A toy robot's arm is a hollow limb in two halves that trap the hand between them. Design the half that faces outward.

Datum: x from the shoulder axis toward the hand, y across, z outward, mm.

- Inner half: rounded-square outline, 15.2 wide from x −10 to 21, growing to 18 at x 54. The split lies at z 0 as far as x 21, at 0.9 by x 37 and 2.2 by x 54.
- It has a socket 5.7 deep at x 11, 2.5 across at its floor and 2.7 at its mouth, and a 2.3 × 8 screw coming outward at x 41, head seated at z −2.8, its tube ending at z −1.
- Hand: a neck 4.6 across passes the wrist at x 54, tilted 4° outward. Behind it, 2 further in, sits a flange 1.6 thick and 7.4 wide in y. The hand must not turn.
- A pull of 2.5 N at the finger tips, x 72.
- Same part on both arms: 6,000 a year.

One screw should close the arm, so the other end needs a locator. A 2.4 mm peg at x 11 reaches 3.5 mm past the split into the inner half's socket, 30 mm from the screw. A thin web braces it against the walls.

The screw's boss is 4.6 mm across at its end, which stands at z −1 against the inner half's tube, so an 8 mm screw bites about 6 mm.

The wrist ends in a wall 1.8 mm thick with a half-round opening, 4.8 mm across, for the hand's neck. Behind it two cheeks stand 0.2 mm clear of the flange on each side. They stop the hand from turning, and closing the arm traps it without a fastener.

Moulded ABS suits the load and the handling; the walls are 1.6 mm. The screw's boss runs on to z 9, inside the wall: ended at z 8.6, its edge on the hand's side would stop about 0.1 mm short of the sloping roof, with an undercut sliver of room above it. So the shell has no undercut along z. It is symmetrical across y, so it fits either arm.

The part in build123d (millimetres):

```python
"""Outer arm shell."""

import math
from bisect import bisect
from functools import cache
from itertools import accumulate
from build123d import *

RIB = 1.2
SMALL, BOARD_SCREW, MEDIUM, LARGE = 2, 2.2, 2.3, 2.6
PILOT = {SMALL: 1.65, BOARD_SCREW: 1.8, MEDIUM: 1.9, LARGE: 2.15}
ARM_ROWS = [(-10, -7.6, 7.6, -7.6, 7.6, 3.4, 0), (4, -7.6, 7.6, -7.6, 7.6, 3.4, 0), (21, -7.6, 7.6, -7.6, 7.4, 3.4, 0),
            (37, -8.3, 8.3, -7.4, 9.2, 3.4, 0.9), (54, -9, 9, -6.9, 11.3, 3.4, 2.2)]
ARM_ENDS = dict(start=(5, "flat"), end=(1.4, "flat"))
ARM_WALL = 1.6
ARM_SCREW_X = 41
ARM_PEG_X = 11
ARM_PEG = 2.4
WRIST_X, WRIST_Z, WRIST_TILT = ARM_ROWS[-1][0], ARM_ROWS[-1][6], 4
WRIST_NECK, WRIST_FLANGE, WRIST_LENGTH = 4.6, (1.6, 7, 7.4), 2


def slope(degrees):
    return math.tan(math.radians(degrees))


def rod(tip, root, d, draft=0):
    """A round boss or core pin, d across at its tip and growing toward its root."""
    run = Vector(root) - Vector(tip)
    plane = Plane(tip, z_dir=run)
    if not draft:
        return Solid.make_cylinder(d / 2, run.length, plane)
    return Solid.make_cone(d / 2, d / 2 + run.length * slope(draft), run.length, plane)


def block(xs, ys, zs):
    low, high = Vector(min(xs), min(ys), min(zs)), Vector(max(xs), max(ys), max(zs))
    return Solid.make_box(*(high - low), Plane(low))


def rib(xs, ys, zs, along, draft=0.6):
    """A rib or core blade. Along its axis the pair is (tip, root); the other pairs hold at the tip."""
    spans, k = [xs, ys, zs], "XYZ".index(along)
    ends = []
    for level, grow in zip(spans[k], (0, abs(spans[k][1] - spans[k][0]) * slope(draft))):
        (a0, a1), (b0, b1) = [(min(s) - grow, max(s) + grow) for s in (spans[(k + 1) % 3], spans[(k + 2) % 3])]
        corners = [(level, a, b) for a, b in ((a0, b0), (a1, b0), (a1, b1), (a0, b1))]
        ends.append(Wire.make_polygon([c[-k:] + c[:-k] for c in corners]))
    return Solid.make_loft(ends, ruled=True)


def section(x, y0, y1, z0, z1, n, mid, slope, side):
    """The outline across X at x: y0 to y1 wide at height mid, z0 to z1 high. n: 2 an ellipse, 3 full, 6 nearly square; (above, below) if they differ. Both halves lean in from mid by slope, the draft."""
    y, half, edges = (y0 + y1) / 2, (y1 - y0) / 2, []
    for high, power in zip((z1 - mid, z0 - mid), n if isinstance(n, tuple) else (n, n)):
        if abs(high) < 1e-6:
            edges.append(Edge.make_line((x, y1, mid), (x, y0, mid)))
            continue
        lean = min(slope * abs(high), 0.6 * half)
        turns = [k * math.pi / 400 for k in range(401)]
        rise = [abs(math.sin(t)) ** (2 / power) if 0 < k < 400 else 0 for k, t in enumerate(turns)]
        fine = [Vector(x, y + (half - lean * r) * math.copysign(abs(math.cos(t)) ** (2 / power), math.cos(t)), mid + high * r) for t, r in zip(turns, rise)]
        run = [0, *accumulate((b - a).length for a, b in zip(fine, fine[1:]))]
        spots = [(bisect(run, s := run[-1] * k / 12) - 1, s) for k in range(1, 12)]
        points = [fine[0], *(fine[i] + (fine[i + 1] - fine[i]) * ((s - run[i]) / (run[i + 1] - run[i])) for i, s in spots), fine[-1]]
        ways = [Vector(0, -lean, way * high).normalized() * (run[-1] / 12) for way in (1, -1)]
        edges.append(Edge.make_spline(points, ways, parameters=list(range(13)), scale=False))
    return Wire([edges[side < 0], Edge.make_line((x, y0, mid), (x, y1, mid))] if side else edges)


def rounded(s, depth, how):
    """Rows that close the end s over depth: a "dome", a barrel about "y" or "z" (which narrows at its tip, for draft), or "flat" with an edge of that radius."""
    x, y0, y1, z0, z1, n, mid = s
    y, out = (y0 + y1) / 2, []
    for f in (0.12, 0.2, 0.3, 0.4, 0.5, 0.6, 0.7, 0.8, 0.87, 0.93, 0.97, 0.99, 1):
        fy, fz = {"dome": (f, f), "y": (1, f), "z": (f, 1 - (1 - f) ** 4 * 1.3), "flat": (1, 1)}[how]
        edge = abs(depth) * (1 - f) * (how == "flat")
        out.append((x + depth * (1 - math.sqrt(1 - f * f)), y + (y0 - y) * fy + edge, y + (y1 - y) * fy - edge, mid + (z0 - mid) * fz + edge, mid + (z1 - mid) * fz - edge, n, mid))
    return out


def even(rows):
    """Rows at even steps, on curves that pass through the given ones and never overshoot them: a loft through uneven sections bulges."""
    flat = [(*r[:5], *(r[5] if isinstance(r[5], tuple) else (r[5], r[5])), r[6]) for r in rows]
    steps = [math.hypot(b[0] - a[0], max(abs(v - u) for u, v in zip(a[1:5], b[1:5]))) for a, b in zip(flat, flat[1:])]
    rates = [[(v - u) / h for u, v in zip(a, b)] for a, b, h in zip(flat, flat[1:], steps)]
    slopes = [rates[0], *([2 * p * q / (p + q) if p * q > 0 else 0 for p, q in zip(a, b)] for a, b in zip(rates, rates[1:])), rates[-1]]
    out, count = [], min(max(round(sum(steps) / 15), 20), 40)
    for i in range(count):
        s, k = i * sum(steps) / (count - 1), 0
        while k < len(steps) - 1 and s > steps[k]:
            s, k = s - steps[k], k + 1
        t, h = s / steps[k], steps[k]
        r = [(1 + 2 * t) * (1 - t) ** 2 * a + t * (1 - t) ** 2 * h * p + t * t * (3 - 2 * t) * b + t * t * (t - 1) * h * q for a, b, p, q in zip(flat[k], flat[k + 1], slopes[k], slopes[k + 1])]
        out.append((*r[:5], (r[5], r[6]), r[7]))
    return out


def laid(rows, wall, start, end, past):
    rows = [(*r[:5], r[5] if len(r) > 5 else 2.5, r[6] if len(r) > 6 else (r[3] + r[4]) / 2) for r in rows]
    if wall:
        slope = lambda k, i: (rows[min(k + 1, len(rows) - 1)][i] - rows[max(k - 1, 0)][i]) / (rows[min(k + 1, len(rows) - 1)][0] - rows[max(k - 1, 0)][0])
        rows = [(r[0], *(r[i] + wall * math.hypot(1, slope(k, i)) * (1 if i % 2 else -1) for i in range(1, 5)), *r[5:]) for k, r in enumerate(rows)]
    for way, how in ((1, start), (-1, end)):
        first, rest = (rows[0], rows[1:]) if way > 0 else (rows[-1], rows[-2::-1])
        first = (first[0] + way * (wall if how else -past * bool(wall)), *first[1:])
        rows = ((rounded(first, way * max(how[0] - wall, 1), how[1]) if how else [first]) + rest)[::way]
    return even(rows)


def body(rows, wall=0.0, start=None, end=None, side=0, past=1.0, draft=1.5, at=Plane.XY):
    """A smooth solid along X through rows (x, y0, y1, z0, z1, n, mid); n and mid may be left off; mid = z0 (a flat bottom) is for solid bodies with square or dome ends only.
    start, end: (depth, "dome", "y", "z" or "flat") closes that end inside the first or last x, round or with an edge radius, and the next row lies further in than depth; None cuts it square and leaves it open.
    With wall: the room inside, which runs past an open end. side: 1 or -1 gives only what lies above or below mid; a room then reaches 1 past it, so that a half shell is the one less the other. at: where X, Y and Z lie."""
    rows = [(*r[:6], r[6] - side * bool(wall)) for r in laid(rows, wall, start, end, past)]
    near = [(rows[max(k - 1, 0)], rows[min(k + 1, len(rows) - 1)]) for k in range(len(rows))]
    steep = [min(math.hypot(1, max(abs(b[1] - a[1]), abs(b[2] - a[2])) / (b[0] - a[0])), 4) for a, b in near]
    return Solid.make_loft([at * section(*r, math.tan(math.radians(draft)) * s, side) for r, s in zip(rows, steep)])


WRIST = Pos(WRIST_X, 0, WRIST_Z) * Rot(0, -WRIST_TILT, 0)
ARM_JOIN_Z = -1


@cache
def arm_form(wall, side):
    return body(ARM_ROWS, wall, side=side, **ARM_ENDS)


def wrist_cuts(side):
    """The wrist face's draft, and the way for the hand's neck."""
    lean = WRIST_TILT + 0.5 if side > 0 else -1
    return [Pos(WRIST_X - 0.1, 0, WRIST_Z) * Rot(0, -lean, 0) * block((0, 5), (-15, 15), (-15, 15)),
            WRIST * rod((1, 0, 0), (-WRIST_LENGTH - 0.2, 0, 0), WRIST_NECK + 0.2)]


def wrist_fittings(side):
    """The wrist's end wall, and two cheeks that keep the hand's flange from turning"""
    lean, play = (WRIST_TILT + 0.5, 0.1) if side > 0 else (-1, 0.3)
    wall = Pos(WRIST_X - WRIST_LENGTH + play, 0, WRIST_Z) * Rot(0, -lean, 0) * block((0, 5), (-15, 15), (-15, 15))
    across = WRIST_FLANGE[2] / 2 + 0.2
    return [wall, *[rib((WRIST_X - 4.4, WRIST_X), (y * across, y * (across + RIB)), (WRIST_Z + side * 0.6, WRIST_Z + side * 12), "Z") for y in (1, -1)]]


web = rib((ARM_PEG_X - 0.45, ARM_PEG_X + 0.45), (-9, 9), (0.8, 9), "Z")  # braces the peg
with BuildPart() as shell:
    add(arm_form(0, 1))
    add(arm_form(ARM_WALL, 1).cut(web, *wrist_fittings(1)), mode=Mode.SUBTRACT)
    add(wrist_cuts(1), mode=Mode.SUBTRACT)
    add(rod((ARM_SCREW_X, 0, ARM_JOIN_Z), (ARM_SCREW_X, 0, 9), 2 * MEDIUM, 1))  # ends inside the wall, all round
    add(rod((ARM_SCREW_X, 0, 7.6), (ARM_SCREW_X, 0, ARM_JOIN_Z), PILOT[MEDIUM] - 0.1, 0.5), mode=Mode.SUBTRACT)
    add(rod((ARM_PEG_X, 0, -3.5), (ARM_PEG_X, 0, 6.6), ARM_PEG, 1))

result = shell.part
```
